Two of these gears in each robot wrist, 3,000 a year, slow two coaxial shafts by 2.6:1. Each sits on its own 16 mm shaft seat with a 5 × 20 mm key, against a bearing's inner ring 27 mm across; a washer and an M6 screw at the shaft's end, 31 mm from that ring, clamp ring and gear together. The driving gears have 25 teeth, module 1, profile shift +0.5, and their axis is 45 mm away. From the bearing ring, one driver's teeth lie at 5 to 15 mm and the other's at 17 to 27 mm. The oil-filled chamber leaves a radius of 34 mm and a depth of 40 mm, but a plate 0.5 to 3.5 mm from the ring has only a 34 mm hole. Peak torque is 25 Nm, and backlash must be very small.

The ratio asks for 65 teeth. A profile shift of −0.5 balances the driver's +0.5 and keeps the 45 mm centres; the tips come to 66 mm, 1 mm clear of the chamber all round.

The two drivers lie in different planes, yet one gear serves both. Its 9 mm toothed rim sits off-centre on a 32 mm hub, at 5.5 to 14.5 mm from one end. Turned over, it lies at 17.5 to 26.5 mm. The 26 mm hub passes the plate and bears on the ring, and ends 1 mm beyond the shaft, so the washer clamps the gear.

At 25 Nm the teeth carry 25 / 0.0325 = 770 N, about 200 MPa in bending. 16MnCr5 is turned, broached for the key, hobbed and case hardened for wear. The bore is ground afterwards to correct distortion, and then the teeth, true to the bore: hardening leaves them a few hundredths of a millimetre out, which lapping alone cannot mend. They are thinned by only 0.005 mm, and each pair is matched and lapped.

The part in build123d (millimetres):

```python
"""Wrist wheel."""

import math
from collections import namedtuple
from build123d import *

PITCH = {3: 0.5, 4: 0.7, 5: 0.8, 6: 1, 8: 1.25, 10: 1.5, 12: 1.75, 16: 2}


def moved(plane, u=0, v=0, w=0):
    return Plane(plane.from_local_coords((u, v, w)), plane.x_dir, plane.z_dir)


def polar(radius, degrees):
    return radius * math.cos(math.radians(degrees)), radius * math.sin(math.radians(degrees))


def oblong(u0, u1, v0, v1, radius):
    return [(u0, v0, radius), (u1, v0, radius), (u1, v1, radius), (u0, v1, radius)]


def outline(corners, plane=Plane.XY):
    """A face through corners (u, v) or (u, v, radius)."""
    points, marks = [Vector(*c[:2]) for c in corners], []
    for k, (corner, p) in enumerate(zip(corners, points)):
        a, b = (points[k - 1] - p).normalized(), (points[(k + 1) % len(points)] - p).normalized()
        radius, half = (*corner, 0)[2], math.radians(a.get_angle(b)) / 2
        leg = radius / math.tan(half)
        marks.append((p + a * leg, p + (a + b).normalized() * (radius / math.sin(half) - radius), p + b * leg) if radius else (p,))
    edges = []
    for mark, following in zip(marks, marks[1:] + marks[:1]):
        edges += [Edge.make_three_point_arc(*mark)] if len(mark) == 3 else []
        edges += [Edge.make_line(mark[-1], following[0])] if (mark[-1] - following[0]).length > 1e-6 else []
    return plane * Face(Wire(edges))


def round_body(profile, plane=Plane.XY):
    """Corners (r, z) or (r, z, radius), revolved about the plane's normal."""
    return plane * Solid.revolve(outline(profile, Plane.XZ), 360, Axis.Z)


def prism(corners, z0, z1, plane=Plane.XY):
    return Solid.extrude(outline(corners, plane.offset(z0)), plane.z_dir * (z1 - z0))


Bore = namedtuple("Bore", "name at d depth rise cored lead", defaults=(0, 0, 0))  # cored: what is open already; lead: chamfer at the mouth
Holes = namedtuple("Holes", "name at spots d depth kind rise", defaults=("drilled", 0))  # drilled, pointed, flat, sunk, reamed, tapped, tapped through or fine


def pitch_of(holes):
    return {"tapped": PITCH.get(holes.d), "tapped through": PITCH.get(holes.d), "fine": 1.5}.get(holes.kind)


def drill_size(holes):
    """Diameter and depth of the drill's full width."""
    if pitch := pitch_of(holes):
        return round(holes.d - pitch, 2), holes.depth + 3 * pitch
    return (holes.d - 0.2, holes.depth + 1) if holes.kind == "reamed" else (holes.d, holes.depth)


def cut_by(feature):
    """The solids that a feature removes."""
    f = feature
    if isinstance(f, Holes) and f.kind == "sunk":
        return [round_body([(0, 0), (f.d / 2, 0), (0, -f.d / 2)], moved(f.at, *spot)) for spot in f.spots]
    if isinstance(f, Holes):
        d, depth = drill_size(f)
        tip = 0 if f.kind == "flat" else d / 2 * math.tan(math.radians(31 if f.kind == "pointed" else 20))
        pilot = [(d / 2, -f.depth), (d / 2, -depth)] if depth > f.depth else []
        return [round_body([(0, f.rise), (f.d / 2, f.rise), (f.d / 2, -f.depth), *pilot, (0, -depth - tip)], moved(f.at, *spot)) for spot in f.spots]
    if isinstance(f, Bore):
        r = f.d / 2
        mouth = [(r, -f.lead), (r + f.lead, 0), *[(r + f.lead, f.rise)] * (f.rise > 0)] if f.lead else [(r, f.rise)]
        return [round_body([(0, -f.depth), (r, -f.depth), *mouth, (0, f.rise)], f.at)]
    return [prism(f.corners, -getattr(f, "depth", 0), f.rise, f.at)]


def machine(features):
    if features:
        add([solid for feature in features for solid in cut_by(feature)], mode=Mode.SUBTRACT)


def steps(z, *lengths, inside=False, edge=0.5):
    """A turned outline (r, z) from z on, through (diameter, to z) steps and (diameter, to diameter, to z) cones. Each end is chamfered."""
    points = []
    for *d, to in lengths:
        points, z = points + [p for p in ((d[0] / 2, z), (d[-1] / 2, to)) if p not in points], to
    (r0, z0), (r1, z1), out = points[0], points[-1], edge if inside else -edge
    return [*([(r0 + out, z0), (r0, z0 + edge)] if r0 and edge else [points[0]]), *points[1:-1], *([(r1, z1 - edge), (r1 + out, z1)] if r1 and edge else [points[-1]])]


Turned = namedtuple("Turned", "outside inside", defaults=((),))


def half_section(turned):
    """Half of a turned piece's section, in the XZ plane."""
    ends = [(0, turned.outside[0][1]), (0, turned.outside[-1][1])]
    return outline([*turned.outside, *(turned.inside or ends)[::-1]], Plane.XZ)


Teeth = namedtuple("Teeth", "module count z0 z1 shift backlash", defaults=(0, 0.08))  # backlash: taken off each tooth
CLOSE = 0.005  # taken off each tooth of gears that must run almost without play; they are paired by tooth thickness to the measured centres, and lapped together


def tip_d(teeth):
    return teeth.module * (teeth.count + 2 + 2 * teeth.shift)


def base_r(teeth):
    return teeth.module * teeth.count / 2 * math.cos(math.radians(20))


def involute(angle):
    return math.tan(angle) - angle


def tooth_half(teeth, r):
    """Half the degrees that a tooth spans at a radius."""
    angle = math.radians(20)
    at_base = (math.pi / 2 + 2 * teeth.shift * math.tan(angle) - teeth.backlash / teeth.module) / teeth.count + involute(angle)
    return math.degrees(at_base - involute(math.acos(min(base_r(teeth) / r, 1))))


def tooth_gaps(teeth):
    """All that lies outside an involute spur gear of 20 degrees, as a face at z0. A tooth stands on +x."""
    z, tip, half = teeth.count, tip_d(teeth) / 2 + 0.05, lambda r: tooth_half(teeth, r)
    root = tip - 0.05 - 2.25 * teeth.module
    low, edges = max(base_r(teeth), root), []
    arcs = [(0, 0.1, 0.3), (0.3, 0.6, 1)] if z < 20 else [(0, 0.45, 1)]
    for k in range(z):
        mid = 360 * k / z
        for side in (-1, 1):
            edges += [Edge.make_three_point_arc(*(polar(r := low + share * (tip - low), mid + side * half(r)) for share in arc)) for arc in arcs]
            edges += [Edge.make_line(polar(root, mid + side * half(low)), polar(low, mid + side * half(low)))] if low > root else []
        edges.append(Edge.make_line(polar(tip, mid - half(tip)), polar(tip, mid + half(tip))))
        edges.append(Edge.make_line(polar(root, mid + half(low)), polar(root, mid + 360 / z - half(low))))
    return Plane.XY.offset(teeth.z0) * Face(Wire.make_circle(tip + 1), [Wire.combine(edges)[0]])


def hob(teeth):
    extrude(tooth_gaps(teeth), teeth.z1 - teeth.z0, dir=(0, 0, 1), mode=Mode.SUBTRACT)


Keyway = namedtuple("Keyway", "width reach z0 z1")
Splineway = namedtuple("Splineway", "corners z0 z1")
KEY_DEPTHS = {3: (1.8, 1.4), 4: (2.5, 1.8), 5: (3, 2.3), 6: (3.5, 2.8)}  # DIN 6885: in the shaft and in the hub


def keyway(d, side, z0, z1):
    return Keyway(side, d / 2 + KEY_DEPTHS[side][1], z0, z1)


def broach(way):
    corners = way.corners if isinstance(way, Splineway) else oblong(0, way.reach, -way.width / 2, way.width / 2, 0)
    add(prism(corners, way.z0, way.z1), mode=Mode.SUBTRACT)


WRIST_WHEEL_TEETH = Teeth(1, 65, 5.5, 14.5, -0.5, CLOSE)
WRIST_WHEEL_BORE = 16
WRIST_WHEEL_L = 32
WRIST_WHEEL = Turned(steps(0, (26, WRIST_WHEEL_TEETH.z0), (tip_d(WRIST_WHEEL_TEETH), WRIST_WHEEL_TEETH.z1), (26, WRIST_WHEEL_L)), steps(0, (WRIST_WHEEL_BORE, WRIST_WHEEL_L), inside=True))
WRIST_WHEEL_KEYWAY = keyway(WRIST_WHEEL_BORE, 5, 0, WRIST_WHEEL_L)
turned = WRIST_WHEEL
cuts = ()
teeth = WRIST_WHEEL_TEETH
broached = WRIST_WHEEL_KEYWAY

with BuildPart() as piece:
    revolve(half_section(turned), Axis.Z)
    machine(cuts)
    if broached:
        broach(broached)
    if teeth:
        hob(teeth)

result = piece.part
```
